A walking robot's foot pitches and rolls about two axes that cross at one point. This piece is the middle of that joint. Measure everything from the crossing point.

- The pitch axis runs sideways and the roll axis fore and aft, square to each other in one plane.
- On each axis two fixed bushes face inward. Their flanges, 20 in diameter, have their running faces 26.5 mm from the centre. The joint needs 0.2 mm of total end float between them.
- Four separate journal pins, 11.96 in diameter, plug into this piece. Each stops on a flat floor 18 mm from the centre and is held by an M5 screw that reaches 7.5 mm past that floor.
- On a hard landing each pin carries 3.6 kN, acting 5.4 mm outside this piece.
- The bushes run dry on a PTFE lining, among cardboard dust.
- Travel is 45° down, 35° up and 20° to each side.

We need 100 a year.

The pins are short and heavily loaded, so their sockets decide the material. With 3.6 kN acting 5.4 mm outside an 8.4 mm deep socket, the pressure at its mouth reaches about 280 MPa if the screw's clamping is ignored. I mill the cross from 42CrMo4.

It is a plain plus shape, 24 mm high with arms 24 wide. That leaves 6 mm of steel round each 12 mm socket and lets the square ends cover the whole 20 mm flange. The inner corners have 7 mm radii, which a cutter leaves naturally and which ease the stress between arms.

Over its ends the cross measures 52.8 mm: 53 between the flanges, less 0.2 of float. Those ends rub on the PTFE, and a milled face would wear it, so they are ground to Ra 0.4.

The M5 threads are 9 mm deep for the 7.5 mm of screw. The drilled holes stop 6.6 mm from the centre and so don't meet.

The part in CadQuery (millimetres):

```python
"""Ankle cross. Its four ends run on the bushes' flanges, and are ground to Ra 0.4."""

import cadquery as cq

PITCH = 0.8
EDGE = 0.3
END_FLOAT = 0.2
SHANK_HALF = 27.5
TRUNNION = 12
BUSH_FLANGE = (20, 1)
CROSS_HALF = SHANK_HALF - BUSH_FLANGE[1] - END_FLOAT / 2
CROSS_HIGH = 24

CROSS_CORE = 18  # from the cross's middle to the floors on which the trunnions are screwed tight
TRUNNION_IN = CROSS_HALF - CROSS_CORE

arm = CROSS_HIGH / 2
part = (
    cq.Workplane("XY")
    .box(2 * CROSS_HALF, CROSS_HIGH, CROSS_HIGH)
    .union(cq.Workplane("XY").box(CROSS_HIGH, 2 * CROSS_HALF, CROSS_HIGH))
    .edges("|Z")
    .filter(lambda e: max(abs(e.Center().x), abs(e.Center().y)) < arm + 1)
    .fillet(7)
)

# M5 threads, drilled three pitches deeper, under round seats with a lead-in
for end in (">X", "<X", ">Y", "<Y"):
    part = (
        part.faces(end)
        .workplane(origin=(0, 0, 0))
        .hole(5 - PITCH, TRUNNION_IN + 9 + 3 * PITCH)
        .faces(end)
        .workplane(origin=(0, 0, 0))
        .hole(5, TRUNNION_IN + 9)
        .faces(end)
        .workplane(origin=(0, 0, 0))
        .hole(TRUNNION, TRUNNION_IN)
        .faces(end)
        .edges("%CIRCLE")
        .chamfer(EDGE)
    )

result = part
```
